The rear plate of a gauge's gear movement carries two shafts, three pillars and the movement's fixing. Positions (x, y) are in mm from the pointer shaft, y upwards.

- Pointer shaft: 2.45 mm pivot at (0, 0).
- Sector arbor: 1.95 mm pivot at (-18.03, -18.03). The gears need this distance, 25.5 mm, held closely.
- Pillars with 2.5 mm spigots at (1.92, -16.70), (-16.70, 1.92) and (-14, -35.5).
- Mounting: a flat ledge with M3 threads at (-8, 24) and (8, 24), ending at a straight wall at y = 35.5 that should square the movement.
- A tube coil of 12.8 mm radius passes at (31.9, 9.2); stay clear of it.
- Loads: up to 11 N from the link at the arbor, in jolts. Everything runs in silicone oil.
- 20,000 a year.

Flat, full of holes and needed in quantity: I blank and pierce it from 1.21 mm brass C260. Brass is a good bearing for small pivots in oil, so no bushes are needed. Even if this plate took the whole 11 N at the arbor, the pressure would be 11 / (1.95 × 1.21) = 4.7 MPa.

Pierced holes are too rough for pivots. The two bearings are reamed to 2.5 and 2 mm, which gives 0.05 mm of play. The pillar holes are reamed in the same jig, so that the plate at the pillars' other end lines up.

The top edge is straight and butts against the wall at y = 35.5. It squares the plate, so the two screw holes can be an easy 3.4 mm.

From there the outline runs down as one irregular strip, 75 mm long, that takes in all the holes. Its right side stays more than 7 mm from the coil. All corners are rounded, by 3 to 8 mm, which spares the blanking tool.

The model, in OpenSCAD:

```openscad
// Base plate.

$fn = 96;

eps = 0.01;

function polar(radius, angle) = radius * [cos(angle), sin(angle)];

ORIGIN = [0, 0];
STEM_AT = [0, 32.5];
LEDGE_Y = 3;
MOVEMENT_SCREWS = [[-8, -8.5], [8, -8.5]];
M3_CLEAR = 3.4;
POST_AT = [-14, -35.5];
MODULE = 0.3;
PINION_TEETH = 16;
WHEEL_TEETH = 154;
SECTOR_TEETH = 17;
RATIO = WHEEL_TEETH / PINION_TEETH;
TRAVEL = 300;  // the pointer's travel from zero stop to overload stop
SWING = TRAVEL / RATIO;
FAN = 180 * SECTOR_TEETH / WHEEL_TEETH;
ARBOR_ANGLE = 225;
ARBOR_AT = polar(MODULE * (PINION_TEETH + WHEEL_TEETH) / 2, ARBOR_ANGLE);
PLATE_T = 1.21;
BASE_TOP = STEM_AT.y + LEDGE_Y;
BASE_OUTLINE = [
    [14.5, BASE_TOP, 3], [-14.5, BASE_TOP, 3], [-14.5, 12, 8], [-20.5, 5.5, 5],
    [-22.5, -20, 4], [-17.5, -28, 5], [-19.5, -39.5, 3], [-10, -39.5, 3],
    [-7, -22.5, 5], [6, -20, 4], [6, 11, 8], [14.5, 20, 5]
];
PIVOT_HOLE = 2.5;
ARBOR_HOLE = 2;
COLUMN_D = 4;
COLUMN_REACH = 20;
RIVET_D = 2.5;
COLUMN_SPREAD = SWING / 2 + FAN + asin(COLUMN_D / 2 / COLUMN_REACH);  // the columns are the sector's stops
COLUMNS = [for (side = [-1, 1])
    ARBOR_AT + polar(COLUMN_REACH, ARBOR_ANGLE - 180 + side * COLUMN_SPREAD)];

// Arc of the given radius, tangent to both sides of the corner at b.
function corner_arc(a, b, c, radius) =
    let (
        d1 = (b - a) / norm(b - a),
        d2 = (c - b) / norm(c - b),
        turn = atan2(cross(d1, d2), d1 * d2),
        side = sign(turn),
        start = b - d1 * radius * tan(abs(turn) / 2),
        centre = start + side * radius * [-d1.y, d1.x],
        from = atan2(d1.y, d1.x) - 90 * side,
        steps = max(2, ceil($fn * abs(turn) / 360))
    )
    [for (i = [0 : steps]) centre + polar(radius, from + turn * i / steps)];

// Polygon of corners [x, y, radius].
module rounded(corners) {
    n = len(corners);
    xy = [for (c = corners) [c.x, c.y]];
    polygon([for (i = [0 : n - 1])
        each corner_arc(xy[(i + n - 1) % n], xy[i], xy[(i + 1) % n], corners[i][2])]);
}

// Reamed in both plates: [place, diameter].
movement_holes = [
    [ORIGIN, PIVOT_HOLE],
    [ARBOR_AT, ARBOR_HOLE],
    for (p = COLUMNS) [p, RIVET_D]
];

module plate() {
    holes = [
        each movement_holes,
        [POST_AT, RIVET_D],
        for (p = MOVEMENT_SCREWS) [STEM_AT + p, M3_CLEAR]
    ];
    difference() {
        linear_extrude(PLATE_T) rounded(BASE_OUTLINE);
        for (hole = holes)
            translate([hole[0].x, hole[0].y, -eps])
                cylinder(d = hole[1], h = PLATE_T + 2 * eps);
    }
}

plate();
```
